- Keeps twelve coils off the front end of a motor's iron core and holds their heads in shape while they are wound.
- Datum: the core's end face, on the axis.
- Core: 30 mm bore, teeth 4.2 mm wide at 15° and every 30° on, slot floors 16 mm from the axis.
- Coils: between 16.4 and 23.5 mm from the axis, heads up to 6.2 mm high.
- Slot liners stand 2.5 mm out of the core and must be backed to their ends.
- After winding, an outer iron ring is slid over this end. It has sockets 4.24 mm wide that reach 24.5 mm from the axis, and flats at 23.8 mm between them.
- A rotor, 29.2 mm across, passes through.
- 320 V DC, 145 °C, then potted in epoxy.
- Must lie flat on the core. 3,000 a year.

The winding's 145 °C and the pull of the wire call for a stiff, heat-proof plastic: PPS-GF40, moulded in a plain two-part mould.

A star-shaped plate, 2.5 mm thick, covers the teeth and ends level with the liners, so the creepage path is 2.5 mm. An inner wall, 0.9 mm thick and 6.7 high, keeps the coil heads away from the rotor; its bore of 30.2 mm stays just behind the core's.

The outer side is ruled by the iron ring. A closed rim would block it, so each tooth has a lip of its own, 4.0 mm wide and ending 24.4 mm from the axis, which passes through the socket. At the tooth's own width of 4.2 mm it could jam there: it would have only 0.02 mm of play a side, and a moulded width strays by about 0.05 mm, so a lip might come out 4.25 mm wide for a socket of 4.24. The lips and the plate's ends are therefore narrowed to 4.0 mm from 23.5 mm off the axis outward, which gives 0.12 mm a side and still backs the liners' flat sides.

Walls and lips have half a degree of draft. The gate sits in a well under one tooth, 2.6 mm across and 0.7 deep, where the trimmed sprue can't hold the plate off the core.

The model, in build123d:

```python
"""End insulator. For the front; its lips and the plate's ends are narrower than a tooth, since the yoke must slide over them."""

import math
from build123d import *

STATOR_D = 54
SLOTS = 12
TOOTH_W = 4.2
YOKE_AT = 23.8
SLOT_FLOOR = 16
SLOT_R = 0.4
HALF_SLOT = 180 / SLOTS
CAP_BORE, CAP_T, CAP_H, CAP_LIP_T, CAP_DRAFT = 30.2, 2.5, 6.7, 0.9, 0.5  # end insulators
GATE_R, GATE_WELL_D, GATE_WELL_DEPTH, GATE_WELL_DRAFT = 20, 2.6, 0.7, 10  # a well under one tooth keeps the gate's vestige off the stack
COIL_OUT = 23.5
CAP_LIP_W = 4  # leaves 0.12 a side in the yoke's sockets, for the scatter of a moulding
DRAFT_IN = 2.5


def polar(radius, degrees):
    return radius * math.cos(math.radians(degrees)), radius * math.sin(math.radians(degrees))


def both_sides(half):
    return [(x, -y) for x, y in half] + half[::-1]


def half_section(outside, inside=None):
    """The face between two contours, for a revolve about Z; solid to the axis without the second."""
    inside = inside or [(0, outside[0][1]), (0, outside[-1][1])]
    return Face(Wire.make_polygon([(r, 0, z) for r, z in outside + inside[::-1]]))


def in_slot(along, across):
    """A point given along and across a tooth, as it lies in the slot beside it, which runs along +X."""
    cos, sin = polar(1, HALF_SLOT)
    return along * cos + across * sin, along * sin - across * cos


def slot_corners(inset=0.0):
    """One side of a slot, inset from the iron: the corners that its tooth makes with the floor and with the yoke."""
    cos, sin = polar(1, HALF_SLOT)
    side = TOOTH_W / 2 + inset
    return [in_slot((SLOT_FLOOR + inset - side * sin) / cos, side), in_slot(YOKE_AT - inset, side)]


def slot_outline():
    """The room between two teeth, open outward."""
    with BuildSketch() as sketch:
        Polygon(*both_sides([slot_corners()[0], in_slot(STATOR_D / 2, TOOTH_W / 2)]), align=None)
        fillet(sketch.vertices().group_by(Axis.X)[0], SLOT_R)
    return sketch.sketch


def star_outline(bore, tip):
    """Twelve teeth on a ring, with a slot on +X."""
    slot = slot_outline()
    with BuildSketch() as sketch:
        RegularPolygon(tip, SLOTS, major_radius=False)
        Circle(bore / 2, mode=Mode.SUBTRACT)
        with PolarLocations(0, SLOTS):
            add(slot, mode=Mode.SUBTRACT)
    return sketch.sketch


GATE_SPOT = polar(GATE_R, HALF_SLOT)


def gate_well():
    return Pos(*GATE_SPOT) * Solid.make_cone(GATE_WELL_D / 2, GATE_WELL_D / 2 - lean(GATE_WELL_DEPTH, GATE_WELL_DRAFT), GATE_WELL_DEPTH)


def insulator_star(tip):
    """Starts the insulator in hand: a plate that covers the teeth, and a wall that keeps the coil heads off the bore."""
    taper = lean(CAP_H - CAP_T, CAP_DRAFT)
    extrude(star_outline(CAP_BORE, tip), CAP_T)
    add(gate_well(), mode=Mode.SUBTRACT)
    revolve(half_section([(SLOT_FLOOR, CAP_T), (SLOT_FLOOR - taper, CAP_H)], [(CAP_BORE / 2, CAP_T), (CAP_BORE / 2 + taper, CAP_H)]), Axis.Z)


def lean(height, degrees=DRAFT_IN):
    return height * math.tan(math.radians(degrees))


with BuildPart() as part:
    insulator_star(COIL_OUT)
    for start, end, taper in ((0, CAP_T, 0), (CAP_T, CAP_H, CAP_DRAFT)):  # the plate's ends, and the lips on them
        with BuildSketch(Plane.XY.offset(start)):
            with PolarLocations(COIL_OUT + CAP_LIP_T / 2, SLOTS, HALF_SLOT):
                Rectangle(CAP_LIP_T, CAP_LIP_W)
        extrude(amount=end - start, taper=taper)

result = part.part
```
